Each drive wheel of our indoor robot slides up and down on two upright steel posts. Design the block that holds the posts' ends, one below and one above for each wheel: four a robot, 6,000 a year.

The posts are 10 h7, 145 mm long, 80 mm apart, and chamfered 0.5 mm and tapped M6 at both ends. The plates above and below have facing sides 157 mm apart, and M6 screws come through them on the posts' axes. The posts must stay parallel, since ball bushings run on them.

On the lower plate, measured from the line through the posts, a strap's foot begins 14 mm to one side and the wheel's opening 19 mm to the other. A 20 mm rubber ring lies round each post on the lower block, and a 20 mm flange bears under the upper one.

With the laden robot on one wheel, each post end pushes sideways with 81 N, and each flange presses with 255 N.

The posts' spacing has to match at top and bottom, so both seats are cut in one set-up on the mill, from 6061-T6 flat bar. A pressed or moulded block would not hold the spacing as closely without machining afterwards.

Plates 157 mm apart less a 145 mm post leave 12 mm, so each block has a 6 mm floor under its post, with a 6.6 mm hole for the screw. The seats are 10 mm across and 4 mm deep. Their rims are chamfered 0.4 mm and the posts' ends 0.5 mm, so a side load of 81 N presses there with 81 / (10 x 3.1) = 2.6 MPa.

That makes the block 10 mm high. It is 24 mm wide, which carries the whole 20 mm ring or flange and stays 2 mm clear of the strap's foot. At 104 mm long it runs 12 mm past each post's centre. The corners have a 6 mm radius, and the edges of the seats' face are chamfered 0.4 mm.

CAD program (FreeCAD, mm):

```python
"""Post block."""

import FreeCAD as App
import Part
from FreeCAD import Vector

CLEAR = {2.5: 2.9, 3: 3.4, 4: 4.5, 5: 5.5, 6: 6.6}  # clearance holes, ISO 273 medium
POST_Y = 40
POST_D = 10
BLOCK_L, BLOCK_W, BLOCK_H, BLOCK_FLOOR, BLOCK_CORNER = 104, 24, 10, 6, 6

block = Part.makeBox(BLOCK_W, BLOCK_L, BLOCK_H, Vector(-BLOCK_W / 2, -BLOCK_L / 2, 0))
corners = [e for e in block.Edges if e.BoundBox.ZLength > BLOCK_H / 2]
block = block.makeFillet(BLOCK_CORNER, corners)

for y in (-POST_Y, POST_Y):
    block = block.cut(Part.makeCylinder(CLEAR[6] / 2, BLOCK_H, Vector(0, y, 0)))
    block = block.cut(Part.makeCylinder(POST_D / 2, BLOCK_H - BLOCK_FLOOR, Vector(0, y, BLOCK_FLOOR)))

top_edges = [e for e in block.Edges if e.CenterOfMass.z > BLOCK_H - 0.001]
block = block.makeChamfer(0.4, top_edges)

result = block
Part.show(result)
```
